The foam snout of a moving dinosaur head needs a support in front of the skull, where there is no steel yet.

The skull ends in two upright plates, 4 mm thick, with their outer faces 56 mm to each side of the middle. Take their front edges as datum; the plates run back much further than 50 mm. The support should lie level, 14 mm above the lower corner of those edges.

Ahead, the foam's hollow narrows from about 80 mm each side at 30 mm forward to 50 mm at its flat end wall, 90 mm forward. The support is glued to that end wall. It carries about 1 kg of skin and beak while the head nods and turns. Damp air; 24 heads a year.

What is wanted is a light bow from one skull plate to the other that touches the foam's end wall. One 6 mm round bar of S235, bent in a plane, does it.

Its legs lie against the plates' outer faces and overlap them by 50 mm for the welds. They run straight to 32 mm ahead of the plates and then turn inward. Kept straight, they would stand 62 mm from the middle and hit the foam before the end wall, where there is only 50. The front run is 52 mm between its corners, and its face reaches 91 mm, 1 mm into the foam for the glue. All four bends have a 15 mm radius.

With 5 N on each leg, 91 mm out, the stress is about 21 MPa, which leaves reserve for a hand on the snout. The bar is painted.

The model, in FreeCAD:

```python
"""Snout bar. Its origin is the middle of the bar at the left leg's rear end, 50 mm behind the plates' front edges; x points to the head's left, y back, z up.
In the points of SNOUT_BAR those edges lie at y = -1330, and their lower corners at z = 1414."""

import math
import FreeCAD as App
import Part
from FreeCAD import Vector

SIDES = (1, -1)  # left, right


def centre_line(points, radius):
    """Straights and arcs along the points, with a bend at each corner."""
    edges, last = [], points[0]
    for before, corner, after in zip(points, points[1:], points[2:]):
        coming, going = (corner - before).normalize(), (after - corner).normalize()
        half = coming.getAngle(going) / 2
        start = corner - coming * (radius * math.tan(half))
        end = corner + going * (radius * math.tan(half))
        middle = corner + (going - coming).normalize() * (radius * (1 / math.cos(half) - 1))
        edges += [Part.LineSegment(last, start).toShape(), Part.Arc(start, middle, end).toShape()]
        last = end
    return [*edges, Part.LineSegment(last, points[-1]).toShape()]


LIGHT_BAR = 6
SKULL_X = 52
SKULL_T = 4
SKULL_OUTSIDE = SKULL_X + SKULL_T
SNOUT_BAR = [Vector(side * x, y, 1428) for side in SIDES for x, y in ((SKULL_OUTSIDE + 3, -1280), (SKULL_OUTSIDE + 3, -1362), (26, -1418))[::side]]

points = [p - SNOUT_BAR[0] for p in SNOUT_BAR]
heading = points[1] - points[0]
section = Part.Wire([Part.makeCircle(LIGHT_BAR / 2, points[0], heading)])
path = Part.Wire(centre_line(points, 15))

result = path.makePipeShell([section], True, False)
Part.show(result)
```
